A thermal camera on a robot's tilting head needs a flameproof housing. Datum: the tilt axis, which crosses the housing's own axis at right angles. Forward is positive.

- A window ring is welded in at 115, with a spigot 111.8 mm across and 12 long.
- The camera is 108 mm across its ears, goes in from the rear and ends at 25.
- The rear closes at -137 with a screwed cap: M114 x 2, spigot 16 mm long, with an O-ring that needs 4 mm of plain bore at the mouth, 114.2 mm across.
- A 52 mm hub enters from the side toward the head's column, and a 28 mm lamp socket from above, both at 0. Both are stainless and welded.
- A sunshade lies 67 mm above the axis.
- Test pressure 1.2 MPa. Refinery air, rain and salt.
- 100 a year.

Pressure from inside, a round camera and a screwed cap all call for a tube. Stainless welds to hub, socket and window ring. The tube is of 316L, because 304 pits in salt air when it is left unpainted. 316L welds as well, with filler of its own kind. The designers of hub, socket, window ring and anything else that is welded to the tube are asked for 316L too.

The bore is 112 mm, which takes the window ring's spigot and lets the camera's ears pass. Outside it is 118 mm, 8 mm under the sunshade. The 3 mm wall sees 1.2 × 56 / 3 = 22 MPa in the test.

The rear mouth is turned: 4 mm of plain 114.2 mm bore for the O-ring, then M114 x 2 to 18 mm from the end, 2 mm more than the cap's spigot, so that the cap seats on its rim. The wall there is down to 2 mm. The cap pulls with 12 kN, which makes 17 MPa along the tube.

Two holes are milled at the tilt axis, 52.2 mm in the side and 28.2 mm on top, each with 0.2 mm of play for welding. The side hole opens just behind the camera, where its leads come in.

The model, in build123d:

```python
"""Right camera tube, about the tilt axis: z points forward and y up, so RIGHT is the tube's top; the head's column is on the +x side.
Stainless steel 316L, which the pieces welded to it need too: 304 pits in salt air."""

import math
from build123d import *

UP = (0, 0, 1)
LEFT = (0, -1, 0)
RIGHT = (0, 1, 0)
CAP_THREAD = 16
LEAD = 0.5  # lead-in chamfers
WELD_PLAY = 0.2
CORD_GROOVE_W = 4
CAP_LAND = CORD_GROOVE_W
CAMERA_D = 118
CAMERA_BORE = 112
CAMERA_FRONT = 115
CAMERA_REAR = -137
CAMERA_THREAD = 114
BEZEL_T = 8
HUB_D = 52
LAMP_POST_D = 28
POD_L = 98
POD_FLOOR = 4
POD_LEAD_D = 7


def at(x, y, z, way=UP):
    """A place whose z axis points along way; lying places keep their y axis upward."""
    return Location(Plane((x, y, z), x_dir=(1, 0, 0) if way[2] else (-way[1], way[0], 0), z_dir=way))


def outline(*corners, plane=Plane.XY):
    """A sketch through corners (x, y) or (x, y, fillet radius)."""
    points, runs = [Vector(c[0], c[1]) for c in corners], []
    for k, (corner, p) in enumerate(zip(corners, points)):
        a, b = (points[k - 1] - p).normalized(), (points[(k + 1) % len(points)] - p).normalized()
        r, half = corner[2] if len(corner) > 2 else 0, math.radians(a.get_angle(b)) / 2
        runs.append([p + a * r / math.tan(half), p + (a + b).normalized() * (r / math.sin(half) - r), p + b * r / math.tan(half)] if r else [p])
    edges = [Edge.make_three_point_arc(*run) for run in runs if len(run) > 1]
    edges += [Edge.make_line(a[-1], b[0]) for a, b in zip(runs, runs[1:] + runs[:1]) if (a[-1] - b[0]).length > 1e-6]
    face = Face(Wire.combine(edges)[0])
    return plane * (face if face.normal_at().Z > 0 else -face)


def section(*corners):
    """Half the section of a round piece, through corners (diameter, z) or (diameter, z, chamfer)."""
    points, path = [Vector(c[0] / 2, c[1]) for c in corners], []
    for k, (corner, p) in enumerate(zip(corners, points)):
        sides = (points[k - 1], points[(k + 1) % len(points)])
        path += [p + (q - p).normalized() * corner[2] for q in sides] if len(corner) > 2 else [p]
    return outline(*[(p.X, p.Y) for p in path], plane=Plane.XZ)


class Cut(BasePartObject):
    """A round cut at the current locations, through corners (diameter, depth) from its mouth down."""

    def __init__(self, *steps):
        cutter = Solid.revolve(section((0, -steps[0][1]), *[(d, -depth) for d, depth in steps], (0, -steps[-1][1])), 360, Axis.Z)
        super().__init__(cutter, mode=Mode.SUBTRACT)


class Bore(Cut):
    def __init__(self, d, depth, lead=0):
        super().__init__(*([(d + 2 * lead, 0), (d, lead)] if lead else [(d, 0)]), (d, depth))


def threaded_mouth(d, bore, z, way):
    """Corners of the mouth at z that takes a cap with a threaded spigot and an O-ring, from outside in; way: the side that it opens to."""
    land, end = z - way * CAP_LAND, z - way * (CAP_THREAD + 2)
    return (d + 0.2, z, LEAD), (d + 0.2, land), (d, land), (d, end), (bore, end)


POD_CABLE_Z = CAMERA_FRONT + BEZEL_T - POD_L + POD_FLOOR + POD_LEAD_D / 2
side = -1

with BuildPart() as tube:
    revolve(section((CAMERA_BORE, CAMERA_FRONT), (CAMERA_D, CAMERA_FRONT), (CAMERA_D, CAMERA_REAR), *threaded_mouth(CAMERA_THREAD, CAMERA_BORE, CAMERA_REAR, -1)), Axis.Z)
    with Locations(at(-side * CAMERA_D / 2, 0, 0, (-side, 0, 0))):
        Bore(HUB_D + WELD_PLAY, 20)
    with Locations(at(0, CAMERA_D / 2, 0, RIGHT)):
        Bore(LAMP_POST_D + WELD_PLAY, 10)
    if side > 0:
        with Locations(at(0, -CAMERA_D / 2, POD_CABLE_Z, LEFT)):
            Bore(POD_LEAD_D, 10)  # for a wiper's lead, in the left tube only

result = tube.part
```
